Between the copper wire and the bare iron of a motor's stator slot there has to be insulation. The motor runs from a 400 V drive and is built to class F (155 °C). The slot is 120 mm long. Measured from the motor's axis it runs from 26.3 to 40.5 mm, is 7.5 mm wide at the inner end and 15.1 mm at the outer, and has 0.6 mm corners. Its mouth, in the middle of the inner end, is 3.2 mm wide.

A 2.4 mm winding needle works through that mouth after this part is in place. A flat strip 6.6 mm wide then closes the mouth from inside. Keep 3 mm of surface between wire and iron at the slot's ends, and take as little room from the copper as you can. We use 60,000 a year.

Every tenth of a millimetre here is lost to copper on both flanks, so the liner is film and not a moulding: polyester, faced with aramid paper for class F, 0.25 mm thick. It is die-cut flat and folded hot to the slot's outline, with corners that follow the 0.6 mm radii.

It is 126 mm long, so 3 mm stands out of the iron at each end and gives the surface distance there.

At the inner end the film turns in and covers the tooth tips right up to the edges of the mouth. These lips leave the full 3.2 mm open, so the needle keeps 0.4 mm on each side. They also give the closing strip something to lie on: at 6.6 mm wide, it laps each lip by 1.7 mm.

CAD program (build123d, mm):

```python
"""Slot liner."""

from math import cos, radians, tan
from build123d import *

CORE_DRAFT = 2.5
STACK_L = 120
TEETH = 12
TOOTH_W, SLOT_TOP, SLOT_FLOOR, SLOT_MOUTH, SLOT_R = 6.4, 26.3, 40.5, 3.2, 0.6
TOOTH_PITCH = 360 / TEETH
FILM = 0.25
LINER_OVER = 3
LINER_L = STACK_L + 2 * LINER_OVER


def lean(height, angle=CORE_DRAFT):
    return height * tan(radians(angle))


def outline(corners, plane=Plane.XY):
    """A sketch through corners (x, y), or (x, y, radius) where they are rounded."""
    with BuildSketch(plane) as sketch:
        with BuildLine():
            Polyline([corner[:2] for corner in corners], close=True)
        make_face()
        for x, y, radius in (corner for corner in corners if len(corner) == 3):
            fillet(sketch.vertices().sort_by_distance((x, y, 0))[0], radius)
    return sketch.sketch


def slot_half_width(depth, inset=0):
    """Half the slot's width at a distance from the axis, with its flanks moved in by inset."""
    return lean(depth, TOOTH_PITCH / 2) - (TOOTH_W / 2 + inset) / cos(radians(TOOTH_PITCH / 2))


def slot_corners(inset=0):
    """The four rounded corners of a slot that lies along x, from under one tooth tip round to under the other."""
    top, floor = SLOT_TOP + inset, SLOT_FLOOR - inset
    return [(x, side * slot_half_width(x, inset), SLOT_R - inset) for x, side in ((top, -1), (floor, -1), (floor, 1), (top, 1))]


def liner_corners(inset=0):
    """The liner's lips cover the tooth tips up to the slot's mouth."""
    return [(SLOT_TOP + inset, -SLOT_MOUTH / 2), *slot_corners(inset), (SLOT_TOP + inset, SLOT_MOUTH / 2)]


with BuildPart() as liner:
    extrude(outline(liner_corners() + liner_corners(FILM)[::-1]), LINER_L)

result = liner.part
```
